A bench heater for lab tubes has a sloped steel panel with two dials, a rocker switch and a lamp. This part faces the panel and lets users return a dial to a setting they have found. Measure from the panel's middle: x across, y up the slope from the dials' line.

- The panel is flat over a width of 205 mm, from y = −29 to 25.2.
- The dials stand at x = −2 and 48. Each turns 300°, centred on straight up. The knobs are 18 mm across, and their pointers reach 9.2 mm from the axis.
- Under each knob a 14 mm washer must lie on the steel. The bush that it sits on can shift 0.75 mm any way, and the washer 0.1 mm more on the bush.
- Rocker at (−50.5, −3): its snaps span 31.4 mm, its body is 21.9 mm high and its bezel 33 × 25 mm.
- Lamp at (23, 0): snaps 8.7 mm across, lens 9.2 mm.
- Bezel and lens seat on this part.
- It is wiped with 70% ethanol.
- 1,500 a year.

Wiping with ethanol decides how the scales are made. They are engraved 0.3 mm deep in 0.5 mm polyester film, so there is no ink to lift, and 0.2 mm of film remains under each groove. The film's own resistance is to be tested.

- **Outline:** 204 × 51 mm, cut flat. It stays 0.5 mm inside the panel's side edges and clear of both bends.
- **Scales:** an arc of 300° at 11.4 mm radius, with eleven ticks 30° apart, alternately 2 and 1.2 mm long. The 0.5 mm line starts at 11.15 mm, so the pointer, at 9.2 mm, never covers it.
- **Dial openings:** 14 + 2 × (0.75 + 0.1) = 15.7 mm, for the bush's shift and the washer's own play on the bush. Without that play they would be 15.5 mm, and at worst the washer's edge would lie 0.1 mm over the film. The 18 mm knob hides the edge.
- **Rocker opening:** 31.6 × 22.8 mm passes the snaps, and the bezel still covers it by 0.7 mm at each end.
- **Lamp opening:** 8.7 mm, under the 9.2 mm lens.

CAD program (FreeCAD, mm):

```python
"""Overlay."""

import FreeCAD as App
import Part
from FreeCAD import Vector

LAMP_X = 23
KNOB_PITCH = 50
KNOB_X = (LAMP_X - KNOB_PITCH / 2, LAMP_X + KNOB_PITCH / 2)
ROCKER_AT = (-50.5, -3)
ROCKER_CUT = (30.2, 22.2)
LAMP_HOLE = 8
BUSH_D = 9
BUSH_HOLE = 10.5
BUSH_WASHER = (14, 9.2, 0.5)
OVERLAY_W, OVERLAY_H, OVERLAY_Y, OVERLAY_T = 204, 51, -0.5, 0.5
SWEEP, TICKS, SCALE_R, TICK_L, LINE_W, LINE_DEPTH = 300, 11, 11.4, (2, 1.2), 0.5, 0.3


def rounded_plate(x, y, width, height, radius):
    plate = Part.makeBox(width, height, OVERLAY_T, Vector(x - width / 2, y - height / 2, 0))
    corners = [e for e in plate.Edges if abs(e.Vertexes[0].Z - e.Vertexes[1].Z) > OVERLAY_T / 2]
    return plate.makeFillet(radius, corners)


def overlay_outline():
    outline = rounded_plate(0, OVERLAY_Y, OVERLAY_W, OVERLAY_H, 1)
    # the snaps of lamp and switch pass it
    openings = [
        Part.makeCylinder(LAMP_HOLE / 2 + 0.35, OVERLAY_T, Vector(LAMP_X, 0, 0)),
        rounded_plate(*ROCKER_AT, ROCKER_CUT[0] + 1.4, ROCKER_CUT[1] + 0.6, 0.7),
    ]
    for x in KNOB_X:  # room for the bushes' washers, with the bush's play in the steel and the washer's on the bush
        openings.append(Part.makeCylinder((BUSH_WASHER[0] + BUSH_HOLE - BUSH_D + BUSH_WASHER[1] - BUSH_D) / 2, OVERLAY_T, Vector(x, 0, 0)))
    return outline.cut(openings)


def polar(angle, x, y=0):
    return App.Rotation(Vector(0, 0, 1), angle).multVec(Vector(x, y, 0))


# eleven ticks on an arc
half = LINE_W / 2
r_in, r_out = SCALE_R - half, SCALE_R + half
foot = (r_out**2 - half**2) ** 0.5  # where a tick's side meets the arc
start, step = 90 - SWEEP / 2, SWEEP / (TICKS - 1)
edges = []
last = polar(start, r_in)
for k in range(TICKS):
    angle = start + k * step
    tip = r_in + TICK_L[k % 2]
    points = [
        polar(angle, r_in if k == 0 else foot, -half),
        polar(angle, tip, -half),
        polar(angle, tip, half),
        polar(angle, r_in if k == TICKS - 1 else foot, half),
    ]
    if k == 0:
        edges.append(Part.makeLine(last, points[0]))
    else:
        edges.append(Part.Arc(last, polar(angle - step / 2, r_out), points[0]).toShape())
    edges += [Part.makeLine(a, b) for a, b in zip(points, points[1:])]
    last = points[-1]
end = polar(start + SWEEP, r_in)
edges.append(Part.makeLine(last, end))
edges.append(Part.Arc(end, polar(90, r_in), polar(start, r_in)).toShape())
scale = Part.Face(Part.Wire(edges)).extrude(Vector(0, 0, LINE_DEPTH))

overlay = overlay_outline()
overlay = overlay.cut([scale.translated(Vector(x, 0, OVERLAY_T - LINE_DEPTH)) for x in KNOB_X])

result = overlay
Part.show(result)
```
